Design the hub that carries two folding blades on a drone motor. From the centre of its underside, the motor offers a 15 mm shaft end 10 mm high, a flat seat 52 mm across and four M5 threads, 12.5 mm deep, on a 27 mm square; the screws are 20 mm long and drawn up to 7 kN. The blade pivots are 90 mm apart, each a 12 mm steel pin with a 16 × 2.5 mm head below, pressed into the hub on a seat 12.03 mm across that runs 7.5 mm up from the head. Blade roots, 38 mm wide, lie from 12 to 25 mm up on 36 mm washers, and the hub must stop them 92° either way from open. A bar above, from 26.3 mm up, shares the load, leaving the hub 2.85 kN of outward pull per blade with 36.2 N m of torque and 560 N of lift. It works wet, from −20 to 50 °C. Yearly quantity: 20,000.

Every flight loads the hub afresh, so I forge it in 6061 and treat it to T6, then mill the faces and bores that locate things. The pivot ends are 11 mm thick. Across a pivot bore about 277 mm² remains, so 2.85 kN makes 10 MPa on average; the pin's bearing pressure is about 2,850 / (12 × 7.5) = 32 MPa.

Each pin's head sits in a recess 2.7 mm deep, 0.2 mm below the surface. A bore of 15.03 mm centres the hub on the shaft.

The screws seat 9.5 mm up, which leaves 10.5 mm in the thread. At a friction coefficient of 0.15 they hold 4 × 7,000 × 0.15 × 0.0191 = 80 N m, against 36.2 N m.

The raised middle is 4.5 mm high. Its end faces are angled by 2°, so that a folded root lies flat against them at 92° yet clears them as it swings.

CAD program (build123d, mm):

```python
"""Hub."""

import math
from functools import cache
from build123d import *

FOLD_STOP = 92
FORGE_DRAFT, FORGE_STOCK = 3, 1  # degrees and mm; solution treated, quenched and aged to T6 between forging and machining
PILOT_D = 15
PILOT_PLAY = 0.03
LEAD_IN = 0.4
PIVOT_X, ROOT_R, HUB_T = 45, 19, 11
HUB_TAB, HUB_BOSS, HUB_BOSS_H, HUB_LOBE_R, HUB_SCREW_PITCH, HUB_SCREW_SEAT = (32, 45), (54, 36), 4.5, 6.5, 27, 9.5
HUB_WELL_D, HUB_WELL_Z, HUB_CHANNEL = 27, 8, 16
SLEEVE_D = 12
SLEEVE_HEAD_D = 16
SLEEVE_HEAD_T = 2.5
SLEEVE_SEAT = SLEEVE_HEAD_T + 0.2
HUB_SCREWS = [(x * HUB_SCREW_PITCH / 2, y * HUB_SCREW_PITCH / 2) for x, y in ((1, 1), (-1, 1), (-1, -1), (1, -1))]
LOW = (Align.CENTER, Align.CENTER, Align.MIN)
BOTH = (1, -1)


def tan(degrees):
    return math.tan(math.radians(degrees))


def outline(points, plane=Plane.XY, radius=0):
    """A closed sketch through points; a third number, or radius, rounds a corner."""
    if sum(a[0] * b[1] - a[1] * b[0] for a, b in zip(points, points[1:] + points[:1])) < 0:
        points = points[::-1]
    corners, ends, edges = [Vector(*p[:2]) for p in points], [], []
    for k, (p, corner) in enumerate(zip(points, corners)):
        r = p[2] if len(p) > 2 else radius
        back, on = (corners[k - 1] - corner).normalized(), (corners[(k + 1) % len(points)] - corner).normalized()
        half = math.radians(back.get_angle(on)) / 2
        ends.append((corner + back * (r / math.tan(half)), corner + (back + on).normalized() * (r / math.sin(half) - r) if r else None, corner + on * (r / math.tan(half))))
    for (start, middle, end), following in zip(ends, ends[1:] + ends[:1]):
        if middle is not None:
            edges.append(Edge.make_three_point_arc(start, middle, end))
        edges.append(Edge.make_line(end, following[0]))
    return plane * Face(Wire(edges))


def mirrored(points):
    """Half an outline and its mirror image about the second axis."""
    return [*points, *((-p[0], *p[1:]) for p in reversed(points))]


def turned(points):
    """A solid of revolution about Z from radius and height."""
    with BuildPart() as part:
        revolve(outline(points, Plane.XZ), Axis.Z)
    return part.part


def pin(d, length, draft):
    """A drafted cylinder from z = 0, up or down, that narrows away from its root."""
    return turned([(0, 0), (d / 2, 0), (d / 2 - abs(length) * tan(draft), length), (0, length)])


def countersink(head, hole, depth):
    return turned([(0, 0.5), (head / 2 + 0.5, 0.5), (hole / 2, (hole - head) / 2), (hole / 2, -depth), (0, -depth)])


def facing(at, way):
    """The place at a point whose z axis points that way."""
    return Location(Plane(at, z_dir=way))


@cache
def hub_forging():
    with BuildPart() as hub:
        with BuildSketch(Plane.XY.offset(-FORGE_STOCK)) as plan:
            SlotCenterToCenter(2 * PIVOT_X, 2 * ROOT_R + 1)
            tab = [(HUB_TAB[0] / 2 + 4.5, ROOT_R), (HUB_TAB[0] / 2 + 0.5, HUB_TAB[1] / 2 + 0.5, 3)]
            add(outline(mirrored([*((x, -y, *r) for x, y, *r in reversed(tab)), *tab])))
        extrude(amount=HUB_T + FORGE_STOCK, taper=FORGE_DRAFT)
        with BuildSketch(Plane.XY.offset(HUB_T)):
            RectangleRounded(*HUB_BOSS, 1.5)
        extrude(amount=HUB_BOSS_H, taper=FORGE_DRAFT)
        with Locations((0, 0, HUB_T)), Locations(*HUB_SCREWS):
            add(pin(2 * HUB_LOBE_R - 1.4, HUB_BOSS_H, FORGE_DRAFT))
    return hub.part


def fold_stop():
    """The face at one end of the hub's boss: clear of the root as it swings, and flat against its flank at each end of the fold."""
    slope, clear, y = tan(FOLD_STOP - 90), 0.3, HUB_BOSS[1] / 2 + 1
    half = [(PIVOT_X - ROOT_R - clear, clear / slope), (PIVOT_X - ROOT_R - y * slope, y)]
    return [*((x, -y) for x, y in reversed(half)), *half]


with BuildPart() as hub:
    add(hub_forging())
    split(bisect_by=Plane.XY)
    with Locations((0, 0, HUB_T)):
        Box(HUB_CHANNEL, 60, 10, align=LOW, mode=Mode.SUBTRACT)
    face = fold_stop()
    for side in BOTH:
        extrude(outline([(side * x, y) for x, y in [*face, (PIVOT_X, face[-1][1]), (PIVOT_X, face[0][1])]], Plane.XY.offset(HUB_T)), 10, mode=Mode.SUBTRACT)
    with Locations((0, 0, HUB_WELL_Z)):
        Cylinder(HUB_WELL_D / 2, 10, align=LOW, mode=Mode.SUBTRACT)
    add(Rot(180, 0, 0) * countersink(PILOT_D + PILOT_PLAY + 2 * LEAD_IN, PILOT_D + PILOT_PLAY, HUB_T), mode=Mode.SUBTRACT)
    with Locations((0, 0, HUB_T + HUB_BOSS_H)), Locations(*HUB_SCREWS):
        CounterBoreHole(2.75, 4.5, HUB_T + HUB_BOSS_H - HUB_SCREW_SEAT)
    with Locations(*(facing((side * PIVOT_X, 0, 0), (0, 0, -1)) for side in BOTH)):
        CounterBoreHole(SLEEVE_D / 2, SLEEVE_HEAD_D / 2 + 0.25, SLEEVE_SEAT)

result = hub.part
```
